Design the wheel round which a mower's rubber track belt turns at its front and rear lower corners.

- Datum: the wheel's axis, and its middle plane at z = 0.
- The belt's inner face runs 87 mm from the axis. A row of windows, 24 mm wide, lies along the belt's middle. Guide horns stand on the belt with their inner faces at z = -38 and 38, and keep it on the wheel.
- The wheel turns on two sealed ball bearings, 62 mm outside and 16 mm wide, with their outer faces at z = -35 and 35. Their inner rings stand still, and the load always comes from the same side.
- The belt pulls with up to 19 kN across the axis. Belt speed is 0.5 m/s.
- Mud, stones and water all day.
- 240 wheels a year.

Between the horns there are 76 mm. A 70 mm wide wheel leaves 3 mm on each side and carries the belt on 20 mm of rubber beside each edge of the windows. The rim's edges have 3 mm chamfers, so the horns ride on without catching.

Wheel and outer rings turn under a load that stands still, which would make loose rings creep. The seats are therefore bored to 61.98 mm for a press fit. Each is 16 mm deep, and the bore narrows to 56 mm behind it as a stop.

At 240 a year I turn the wheel from a sawn S355 blank and need no casting pattern. Eight 30 mm holes on a 58 mm radius take out 3.1 kg. The narrowest steel between two holes is 14.4 mm. Even if one such bridge took all 19 kN, it would see 19 MPa.

The wheel is powder-coated with its seats masked.

The part in build123d (millimetres):

```python
"""Idler."""

from build123d import *

LEAD_IN = 1
IDLER_R = 87
WHEEL_W = 70
IDLER_HOLES, IDLER_HOLE_D, IDLER_HOLE_R = 8, 30, 58
BEARING_D = 62
BEARING_W = 16
BEARING_GAP = WHEEL_W - 2 * BEARING_W
BEARING_SEAT = 61.98


def half_section(*corners):
    """Half the section of a turned piece, from corners (diameter, z) or (diameter, z, chamfer)."""
    plain, points = [Vector(c[0] / 2, 0, c[1]) for c in corners], []
    for k, (corner, p) in enumerate(zip(corners, plain)):
        neighbours = plain[k - 1], plain[(k + 1) % len(plain)]
        points += [p + (n - p).normalized() * corner[2] for n in neighbours] if len(corner) > 2 else [p]
    return Face(Wire.make_polygon(points))


def track_wheel(radius):
    """A wheel with a seat for a 6206 bearing in each face."""
    half = [(BEARING_D - 6, BEARING_GAP / 2), (BEARING_SEAT, BEARING_GAP / 2), (BEARING_SEAT, WHEEL_W / 2, LEAD_IN), (2 * radius, WHEEL_W / 2, 3)]
    with BuildPart() as part:
        revolve(half_section(*half, *[(c[0], -c[1], *c[2:]) for c in reversed(half)]), Axis.Z)
    return part.part


with BuildPart() as part:
    add(track_wheel(IDLER_R))
    with PolarLocations(IDLER_HOLE_R, IDLER_HOLES, 180 / IDLER_HOLES):
        Hole(IDLER_HOLE_D / 2)

result = part.part
```
